Two battery packs lie side by side on a drone's tray and are strapped down. A low bar across each end keeps them from sliding fore or aft. Heights are from the tray's top.

- The packs are 126 mm wide together and 3.8 kg. Their undersides lie 1.5 mm up, and their edges are rounded to 5 mm.
- Two M4 screws, 90 mm apart, pass through each bar and the tray into a moulded tank. Their line is 7 mm from the packs' end at the rear and 8 mm at the front. The spacing may be 2 mm out, because the tank shrinks unevenly.
- Packs are changed at every landing by lifting them over the front bar, so it must be low and must not cut their soft cases.
- Push: 110 N in a hard stop.
- Spray drift; 400 a year.

The height comes from the packs' rounded edges. Their ends become upright 6.5 mm above the tray, and a 6 mm bar with a rounded top edge meets them 5.25 mm up. The push slopes there by 14 degrees and lifts with 28 N, less than the packs' weight of 37 N. The bar is still low enough to lift a pack across.

The bar is 12 mm wide, which leaves 1 mm to the packs at the rear and 2 mm at the front. At 106 mm long it overlaps most of both packs. The corners are rounded to 3 mm.

Each screw passes a slot 7.5 mm long and 4.5 mm wide, lying along the bar. A screw can sit 1.75 mm to either side, which covers the tank's shrinkage, while the slot's width still holds the bar fore and aft.

Acetal is smooth, tough and untouched by rinse water. The outline is laser-cut from 6 mm sheet. The top edge is then rounded to 1 mm all round with a router. This second operation is needed because the packs are pushed against that edge and lifted over it, and a square one can cut their soft cases.

The part in CadQuery (millimetres):

```python
"""Pack stop."""

import cadquery as cq

CLEAR = {3: 3.4, 4: 4.5}
STOP_SLOT = 7.5
STOP_SIZE = (106, 12, 6)
STOP_PITCH = 90
STOP_ROUND = 1  # on the top edge, which the packs' soft cases meet


def pad(size, thickness):
    return (
        cq.Workplane("XY")
        .rect(*size[:2])
        .extrude(thickness)
        .edges("|Z")
        .fillet(3)
    )


stop = pad(STOP_SIZE, STOP_SIZE[2]).faces(">Z").edges().fillet(STOP_ROUND)
slots = (
    cq.Workplane("XY")
    .pushPoints([(-STOP_PITCH / 2, 0), (STOP_PITCH / 2, 0)])
    .slot2D(STOP_SLOT, CLEAR[4])
    .extrude(STOP_SIZE[2])
)

result = stop.cut(slots)
```
